A stretchable sensor strip, 12 mm wide, needs an electrical contact under each end, 500 a year in all, bonded to the strip above and to a plastic bed below. Take the middle of the clamping block as datum, with y outward along the strip: the bed is 6 mm long, has a recess 8.4 mm wide and 0.3 mm deep, and a plastic tenon of 3.6 × 1.6 mm with round ends, long side across the strip, passes down through everything at the datum and can hold the strip alone against its pull of up to 0.8 N. From y 3.6 the strip's 6 mm tail droops by 20° with a 1.5 mm radius on its underside; a 0.5 mm lead is soldered below the contact, in a groove of the bed 0.8 mm wide and 0.6 mm deep, 3 mm to the side of the datum, and sweat can reach it.

Contact, solder joint and support for the strip's tail can be one piece of thin metal. Phosphor bronze 0.3 mm thick fills the recess flush, solders well and springs back when the tail is knocked. Tinning protects it from sweat and helps the soldering.

The foil is 8 mm wide, which leaves 0.2 mm each side in the recess. It starts 2.2 mm inward of the tenon's middle, so its edge stays within the bed and away from the stretching part of the strip.

A slot of 3.8 × 1.8 mm lets the tenon through with 0.1 mm all round. The bonds are stiffer than the soft strip's hold on the tenon, so they take the pull first: 0.8 N over some 30 mm² is about 0.03 MPa, which is little. If they give, the tenon holds the strip.

Outside the block the foil bends down by 20°. Its top face follows the strip's 1.5 mm radius, and a 5.5 mm tail lies under the strip's own. Laser cutting and one bend over a mandrel make it without a punch tool. Square, the tail's two free corners would be sharp, only 0.5 mm inside the strip's soft end, and could scratch skin. So they are cut with a radius of 1 mm, and all edges are deburred before the foil is bent.

The part in FreeCAD (millimetres):

```python
"""Contact foil."""

import math

import FreeCAD as App
import Part
from FreeCAD import Vector

FIT = 0.2  # what the slot is longer and wider than the tenon
TENON = (3.6, 1.6)
STRIP_DROOP = 20
STRIP_R = 1.5
STRIP_OVER = 3.6
FOIL_W, FOIL_T, FOIL_IN, FOIL_TAIL, FOIL_CORNER = 8, 0.3, 2.2, 5.5, 1
FOIL_SLOT = [size + FIT for size in TENON]


def drooping(start, end, radius, tail, thickness):
    """Side view of a strip that lies flat up to its bend, and droops from there."""
    droop = math.radians(STRIP_DROOP)
    centre = Vector(0, end, -radius)
    along = Vector(0, math.cos(droop), -math.sin(droop)) * tail

    def on_bend(r, angle):
        return centre + Vector(0, math.sin(angle), math.cos(angle)) * r

    low = [on_bend(radius, a) for a in (0, droop / 2, droop)]
    high = [on_bend(radius + thickness, a) for a in (0, droop / 2, droop)]
    low_start, high_start = Vector(0, start, 0), Vector(0, start, thickness)
    low_end, high_end = low[2] + along, high[2] + along
    edges = [
        Part.LineSegment(low_start, low[0]).toShape(),
        Part.Arc(*low).toShape(),
        Part.LineSegment(low[2], low_end).toShape(),
        Part.LineSegment(low_end, high_end).toShape(),
        Part.LineSegment(high_end, high[2]).toShape(),
        Part.Arc(*reversed(high)).toShape(),
        Part.LineSegment(high[0], high_start).toShape(),
        Part.LineSegment(high_start, low_start).toShape(),
    ]
    return Part.Face(Part.Wire(edges))


side = drooping(-FOIL_IN, STRIP_OVER, STRIP_R - FOIL_T, FOIL_TAIL, FOIL_T)
foil = side.translated(Vector(-FOIL_W / 2, 0, 0)).extrude(Vector(FOIL_W, 0, 0))

# The tail's free corners are round, to spare the skin; all edges are deburred before bending
corners = [
    e for e in foil.Edges
    if abs(e.Length - FOIL_T) < 1e-4 and e.CenterOfMass.y > STRIP_OVER
]
foil = foil.makeFillet(FOIL_CORNER, corners)

# for the tenon, which holds the strip if a bond gives
r = FOIL_SLOT[1] / 2
x = FOIL_SLOT[0] / 2 - r
slot = Part.Wire([
    Part.LineSegment(Vector(-x, -r, 0), Vector(x, -r, 0)).toShape(),
    Part.Arc(Vector(x, -r, 0), Vector(x + r, 0, 0), Vector(x, r, 0)).toShape(),
    Part.LineSegment(Vector(x, r, 0), Vector(-x, r, 0)).toShape(),
    Part.Arc(Vector(-x, r, 0), Vector(-x - r, 0, 0), Vector(-x, -r, 0)).toShape(),
])
foil = foil.cut(Part.Face(slot).extrude(Vector(0, 0, FOIL_T)))

result = foil
Part.show(result)
```
